Design the piece that joins a gearmotor's shaft to a robot's wheel, for 4,000 a year. All distances run outward from the gearbox face. The shaft is 6 mm in diameter and ends at 21 mm, with a flat, 5.5 mm over, along its last 14 mm; a fixed boss of 12 mm diameter ends at 5.5 mm. The plastic wheel has a 12 mm hexagon seat that opens at 20.5 mm and bottoms at 26 mm, and an M4 x 6 screw comes in from outside through its 2 mm floor. Torque reaches 0.45 N m and reverses constantly as the robot balances, so play on the shaft is unwelcome. The wheel must come off with a hex key. Around the shaft, the wheel is hollow to 45 mm diameter.

Starting from 12 mm hexagon bar gives the wheel's drive flats for nothing. Free-cutting brass C360 turns and taps quickly and does not rust on the shaft.

The part is 20 mm long, from 6 to 26 mm, so it clears the boss by 0.5 mm and meets the bottom of the wheel's seat. The outer 6 mm stay hexagonal; the rest is turned to about 11.5 mm.

Two opposed M4 set screws, 4 mm from the inner end, take up the play. One of them presses on the flat, which begins 3 mm before it. The wall is 2.75 mm there, nearly four turns of thread.

The 6 mm bore is 15.2 mm deep for 15 mm of shaft. Beyond it, 4.3 mm of M4 thread takes the 4 mm of wheel screw that pass the hub floor. The cross holes are tapped first and the bore is reamed last, so no burr is left to score the shaft.

The model, in FreeCAD:

```python
"""Coupling. z runs outward from its inner end, which lies 6 mm from the gearbox face."""

import math
import FreeCAD as App
import Part
from FreeCAD import Vector

HEX_AF = 12
COUPLING_D = 11.5
COUPLING_L = 20
COUPLING_HEX = 6
SET_SCREW_AT = 4
COUPLING_BORE, COUPLING_PILOT_D, COUPLING_PILOT = 15.2, 5.8, 15.7
SHAFT_D = 6


def section(*points):
    """A closed outline of straight lines."""
    vectors = [Vector(x, 0, z) for x, z in points]
    return Part.Face(Part.makePolygon(vectors + vectors[:1]))


r, corner, hex_from = COUPLING_D / 2, HEX_AF / math.sqrt(3), COUPLING_L - COUPLING_HEX
hexagon = Part.makePolygon([Vector(corner * math.cos(math.radians(60 * (i % 6))),
                                   corner * math.sin(math.radians(60 * (i % 6))), 0) for i in range(7)])
coupling = Part.Face(hexagon).extrude(Vector(0, 0, COUPLING_L))
turned = section((SHAFT_D / 2 + 0.3, 0), (r - 0.5, 0), (r, 0.5), (r, hex_from - 1.3), (r + 1.3, hex_from), (r + 1.3, COUPLING_L - 1.1), (r + 0.2, COUPLING_L),
                 (2.2, COUPLING_L), (2, COUPLING_L - 0.2), (2, COUPLING_PILOT), (COUPLING_PILOT_D / 2, COUPLING_PILOT), (COUPLING_PILOT_D / 2, COUPLING_BORE),
                 (SHAFT_D / 2, COUPLING_BORE), (SHAFT_D / 2, 0.3)).revolve(Vector(0, 0, 0), Vector(0, 0, 1), 360)
coupling = coupling.common(turned)
coupling = coupling.cut(Part.makeCylinder(2, 2 * corner, Vector(0, -corner, SET_SCREW_AT), Vector(0, 1, 0)))

result = coupling.removeSplitter()
Part.show(result)
```
